Each jaw of a robot's bag gripper hangs under a plate, which also carries the air cylinder that closes it. This is that plate.

Datum: above the jaw's pivot axis, which lies along x, 30 below the plate. y points outward.
- Above: two beams along y, 40 wide, at x ±105, with slots for M8 screws. The plate slides along them and is then clamped.
- Below: two bearing blocks at x ±146, each with M8 threads at y ±35.
- Above, between the beams: two cylinder brackets at x ±55, y 126, each 19 thick, with M8 threads 24 to either side along y. The cylinder's axis is 48 above the plate, and it pulls toward the pivot with 1,680 N.
- A lever 15.9 thick at x 0 rises from the pivot through the plate. It is 32 in radius at the pivot and 16 at its end, 97 up, and swings from 25° inward to 17.5° outward.
- Low weight counts. 400 a year.

The cylinder pulls between its brackets and the pivot, so one plate that holds both keeps that force out of the beams. A flat laser-cut plate does this without bending or welding, and 6061-T6 keeps it light.

The outline is a T. The wide part, 320 across, spans the beams and the bearing blocks. Toward the cylinder it narrows to 136, just wider than the brackets, which saves weight.

The pull acts 53 mm above the middle of the plate and bends this neck with 89 N m. At 9.5 mm thick that gives 43 MPa.

The lever passes through a window of 24 x 102, set 3 mm inward. It leaves 4 mm on each side of the lever and about 10 mm at both ends of the swing.

All the holes are 9 mm, for M8. The clamping screws sit at x ±105, y ±35, one on each side of the pivot, so the jaw's load doesn't tip the plate.

The model, in FreeCAD:

```python
"""Jaw carrier."""

import math
import FreeCAD as App
import Part
from FreeCAD import Vector

CLEAR = {3: 3.4, 4: 4.5, 5: 5.5, 6: 6.6, 8: 9, 10: 11, 12: 13.5, 16: 17.5, 24: 26}


def polar(r, angle, x=0, y=0):
    return x + r * math.cos(math.radians(angle)), y + r * math.sin(math.radians(angle))


def grid(x, y):
    return [(-x, -y), (x, -y), (x, y), (-x, y)]


CARRIER_T = 9.53
BLOCK_T = 19.05
BEAM_X = 105
JAW_Y = 140
CARRIER_SCREWS, BLOCK_X, BLOCK_SCREW = grid(BEAM_X, 35), 146, 35
LEVER_R = 97
LEVER_OPEN = 25
PIN_Y = polar(LEVER_R, 90 + LEVER_OPEN, JAW_Y)[0]
RAM_OUT = 179
RAM_Y = PIN_Y + RAM_OUT
TRUNNION_W = 90
TRUNNION_T = 24
TRUNNION_Y, BRACKET_X, BRACKET_SCREW = RAM_Y - TRUNNION_T / 2, (TRUNNION_W + BLOCK_T) / 2 + 0.5, 24


def belt(circles):
    """The outline that runs anticlockwise round circles (x, y, r); a negative r is a hollow corner."""
    pairs = list(zip(circles, circles[1:] + circles[:1]))
    normals = [math.degrees(math.atan2(b[1] - a[1], b[0] - a[0]) - math.acos((a[2] - b[2]) / math.dist(a[:2], b[:2]))) for a, b in pairs]
    edges = []
    for k, (a, b) in enumerate(pairs):
        sweep = (normals[k] - normals[k - 1]) % 360 - 360 * (a[2] < 0)
        start, middle, end = [Vector(*polar(a[2], normals[k - 1] + sweep * t, *a[:2]), 0) for t in (0, 0.5, 1)]
        edges.append(Part.Arc(start, middle, end).toShape())
        edges.append(Part.LineSegment(end, Vector(*polar(b[2], normals[k], *b[:2]), 0)).toShape())
    return Part.Wire(edges)


def shifted(points, by):
    return [(x + by[0], y + by[1]) for x, y in points]


def pierced(outline, thick, *holes):
    """A plate with round holes: (points, diameter), ..."""
    plate = Part.Face(belt(outline)).extrude(Vector(0, 0, thick))
    return plate.cut([Part.makeCylinder(d / 2, thick + 2, Vector(x, y, -1)) for points, d in holes for x, y in points])


reach = TRUNNION_Y - JAW_Y
right = [(150, -62, 10), (150, 42, 10), (93, 77, -25), (60, reach + 30, 8)]
plate = pierced(right + [(-x, y, r) for x, y, r in right[::-1]], CARRIER_T,
                (CARRIER_SCREWS + grid(BLOCK_X, BLOCK_SCREW) + shifted(grid(BRACKET_X, BRACKET_SCREW), (0, reach)), CLEAR[8]))

# the lever swings in this window
corners = shifted(grid(24 / 2 - 5, 102 / 2 - 5), (0, -3))
window = Part.Face(belt([(x, y, 5) for x, y in corners])).extrude(Vector(0, 0, CARRIER_T + 2))
window.translate(Vector(0, 0, -1))

result = plate.cut(window)
Part.show(result)
```
